A battery bay in a small boat's hull closes with a flat lid on a soft seal. The lid's middle screw falls over the open hatch and needs something to hold it.
- Two lugs inside the hatch offer flat seats 6 mm below the lid's underside, with M4 inserts 82 mm apart, 41 mm either side of the lid screw.
- The recess between lid and lugs is 95 mm long and 20.8 mm wide.
- The lid screw is an M4 that reaches 7.2 mm below the lid.
- The seal pushes the lid up with about 58 N in all; assume that this one screw takes it.
- Nothing may stand above the seats' recess, as the lid lies flat on the hull.
- It must come out with a hand tool, because the battery lifts out past it.
- Damp, salty air; 20 a year.

This is a small bridge with a thread in its middle. It is sawn from 6061-T6 flat bar, 94 x 20 x 6 mm, drilled in a jig and tumbled.

The 6 mm thickness fills the recess and gives the lid's M4 screw one and a half diameters of thread in the aluminium itself, so no insert is needed. The screw passes right through and cannot bottom.

Two M4 clearance holes, 82 mm apart, are countersunk so that their heads lie flush under the lid. Undoing those two screws frees the bar and opens the way for the battery.

Strength is ample. With 58 N in the middle of an 82 mm span the moment is 1,190 N mm. At the tapped hole 16 mm of width remains, a section modulus of 96 mm³, so the stress is about 12 MPa.

The part in CadQuery (millimetres):

```python
"""Hatch bar."""

import cadquery as cq

CLEAR = {2.5: 2.9, 3: 3.4, 4: 4.5, 5: 5.5, 6: 6.6}
SINK = {3: 6.72, 4: 8.96}  # ISO 10642 heads
BAR, BAR_SCREW_X = (94, 20, 6), 41  # the hatch bar takes the middle deck screw

BAR_SCREWS = [(s * BAR_SCREW_X, 0) for s in (-1, 1)]

bar = (
    cq.Workplane("XY", origin=(0, 0, -BAR[2]))
    .box(*BAR, centered=(True, True, False))
    .faces(">Z")
    .workplane(origin=(0, 0, 0))
    .hole(4)
    .pushPoints(BAR_SCREWS)
    .cskHole(CLEAR[4], SINK[4], 90)
)

result = bar
```
